A cymbal stand's column must be held above its base, leaving a pedal linkage free to work underneath. Datum: centre of the base's top face, y to the rear.

- Base: flat, 26 mm wide behind the centre and reaching y 32, with M5 threads at (±6, 8.5).
- Column: tube 22.2 mm outside, lower end at height 163. A nylon rod guide sits under it, 21.8 mm across, with a 10.8 mm neck pointing down.
- Linkage: a bracket 22 mm wide and 13 mm deep runs on the axis below height 156. The pedal comes in from the front. An 18 mm felt stop meets the underside at 156.
- Leg collar: bore 22.6 mm, rests at height 188 and slides up to fold.
- Rear leg: when folding, it must be stopped at y 47, height 166.
- Load: at most 355 N down on the axis, with 140 N forward at height 133. The legs brace the collar and take part of this.
- Indoor use; 10,000 a year.

The front and the axis must stay open, so a single post stands behind them, from y 14 to 30. That leaves 7.5 mm behind the bracket.

The offset costs bending. At the post's root, 140 N x 125 mm plus 355 N x 20.7 mm is at most 25 Nm. The 13 mm wide channel section has a modulus of about 250 mm³, so it sees 100 MPa. Die-cast zinc yields near 220. The channel opens to the rear, where the die can draw it.

The sleeve is 29 mm outside and bored 22.3 mm. It holds 25 mm of tube above a drilled cone that shuts in the rod guide. A set screw from the rear locks the tube. The sleeve's top carries the collar, and a nose at y 47 stops the rear leg.

The foot is 24 mm wide and 8 mm thick. Its front edge lies only 6 mm ahead of the screws, so each sees up to 1.6 kN; this joint must be tested. Between and beside the two screw holes only 13 mm of the foot's width is left. If the legs take nothing, 140 N x 133 mm plus 355 N x 8.5 mm bends it there with 21.6 Nm. A foot 6 mm thick has a modulus of only 78 mm³ there and would see 277 MPa, past yield; 8 mm gives 139 mm³ and 156 MPa. The casting is chromed.

The model, in OpenSCAD:

```openscad
// Frame.

$fn = 96;
eps = 0.01;

LOWER_D = 22.2;
LOWER_Z = 183;
M5_CLEAR = 5.5;
PLUG_D = 21.8;
PLUG_RIM = 1.5;
DRAFT = 1;
SHUT_OFF = 3;
ROUND = 0.8;
DRILL_SLOPE = tan(31);
BASE_H = 20;
FOOT_W = 24;
FOOT_T = 8;
FOOT_FRONT = 2.5;
FOOT_SCREWS = [[-6, 8.5], [6, 8.5]];
POST_W = 13;
POST_FRONT = 14;
POST_BACK = 30;
SLEEVE_D = 29;
SLEEVE_Z = 176;
SOCKET_D = 22.3;
SOCKET_DRILL = 22;
SOCKET_HOLE = 11;
SET_SCREW_Z = 196;
SET_SCREW_LEN = 10;
NOSE = [10, 5];
NOSE_R = 47;
NOSE_Z = 186;
COLLAR_Z = 219;
COLLAR_H = 22;
SLEEVE_TOP = COLLAR_Z - COLLAR_H / 2;
SOCKET_SEAT = LOWER_Z - BASE_H - PLUG_RIM + (SOCKET_DRILL - PLUG_D) / 2 * DRILL_SLOPE;

// Hull of four corner pieces; the children are one corner, centred on its axis.
module rounded_rect(width, height, radius) {
    hull()
        for (x = [-1, 1], y = [-1, 1])
            translate([x * (width / 2 - radius), y * (height / 2 - radius), 0])
                children();
}

// Cone that narrows by the taper angle over its height.
module drafted_cylinder(h, r, taper) {
    cylinder(h = h, r1 = r, r2 = r - h * tan(taper));
}

module post(top, root) {
    depth = POST_BACK - root;
    inset = 2 * depth * tan(1.5);
    height = top - 2;
    translate([0, root, height / 2])
        rotate([-90, 0, 0])
            linear_extrude(height = depth, scale = [1 - inset / POST_W, 1 - inset / height])
                square([POST_W, height], center = true);
}

module clearance(under) {
    slope = tan(SHUT_OFF);
    rotate([90, 0, 90])
        linear_extrude(height = 2 * SLEEVE_D, center = true)
            polygon([
                [-POST_BACK, -eps],
                [POST_FRONT, -eps],
                [POST_FRONT, under - slope * POST_FRONT],
                [-POST_BACK, under + slope * POST_BACK]
            ]);
}

// Drafted to the front and to the back from its widest section at POST_FRONT.
module foot() {
    intersection() {
        translate([0, POST_FRONT, 0])
            rotate([-90, 0, 0])
                rounded_rect(FOOT_W, 2 * FOOT_T, 1) {
                    drafted_cylinder(POST_BACK - POST_FRONT, 1, DRAFT / 2);
                    mirror([0, 0, 1])
                        drafted_cylinder(POST_FRONT - FOOT_FRONT, 1, DRAFT / 2);
                }
        translate([-FOOT_W, -2 * POST_BACK, 0])
            cube([2 * FOOT_W, 4 * POST_BACK, 2 * FOOT_T]);
    }
}

module channel(top, floor_y) {
    channel_h = top - FOOT_T - 6;
    depth = POST_BACK - floor_y;
    radius = 2;
    taper = 2;
    round_z = depth - ROUND;
    round_r = radius - round_z * tan(taper) - ROUND / cos(taper);
    translate([0, POST_BACK, FOOT_T + 1 + channel_h / 2])
        rotate([90, 0, 0])
            rounded_rect(POST_W - 5.5, channel_h, radius)
                rotate_extrude()
                    polygon(concat(
                        [[0, -eps], [radius + eps * tan(taper), -eps]],
                        [for (a = [taper : 4 : 90])
                            [round_r + ROUND * cos(a), round_z + ROUND * sin(a)]],
                        [[0, depth]]
                    ));
}

// Sleeve, channel post and foot; z = 0 is the base's top.
module frame_casting() {
    under = SLEEVE_Z - BASE_H;
    top = SLEEVE_TOP - BASE_H;
    root = SOCKET_D / 2 - 1;
    floor_y = POST_FRONT + 2;

    difference() {
        union() {
            difference() {
                union() {
                    post(top, root);
                    translate([0, 0, under - 1])
                        cylinder(h = top - under + 1, d = SLEEVE_D);
                }
                clearance(under);
            }
            foot();
        }
        // the channel
        channel(top, floor_y);
    }

    // boss for the set screw
    translate([0, floor_y - eps, SET_SCREW_Z - BASE_H])
        rotate([-90, 0, 0])
            drafted_cylinder(LOWER_D / 2 + SET_SCREW_LEN - floor_y + eps, 5 + eps * tan(2), 2);

    // the rear leg folds onto this nose, short of its knee's dead centre
    translate([0, floor_y - 1, NOSE_Z - BASE_H])
        rotate([-90, 0, 0])
            rounded_rect(NOSE[0], NOSE[1], 1.5)
                drafted_cylinder(NOSE_R - floor_y + 1, 1.5, 1.5);
}

// corners are (r, z)
module socket() {
    rotate_extrude()
        polygon([
            [0, SLEEVE_Z - BASE_H - 1],
            [SOCKET_HOLE / 2, SLEEVE_Z - BASE_H - 1],
            [SOCKET_HOLE / 2, SOCKET_SEAT - (SOCKET_DRILL - SOCKET_HOLE) / 2 * DRILL_SLOPE],
            [SOCKET_DRILL / 2, SOCKET_SEAT],
            [SOCKET_D / 2, SOCKET_SEAT],
            [SOCKET_D / 2, SLEEVE_TOP - BASE_H + eps],
            [0, SLEEVE_TOP - BASE_H + eps]
        ]);
}

module set_screw() {
    translate([0, 0, SET_SCREW_Z - BASE_H])
        rotate([-90, 0, 0])
            cylinder(h = POST_BACK, r = 3);
}

module foot_screws() {
    for (p = FOOT_SCREWS)
        translate([p[0], p[1], -eps])
            cylinder(h = FOOT_T + 1 + eps, d = M5_CLEAR);
}

difference() {
    frame_casting();
    socket();
    set_screw();
    foot_screws();
}
```
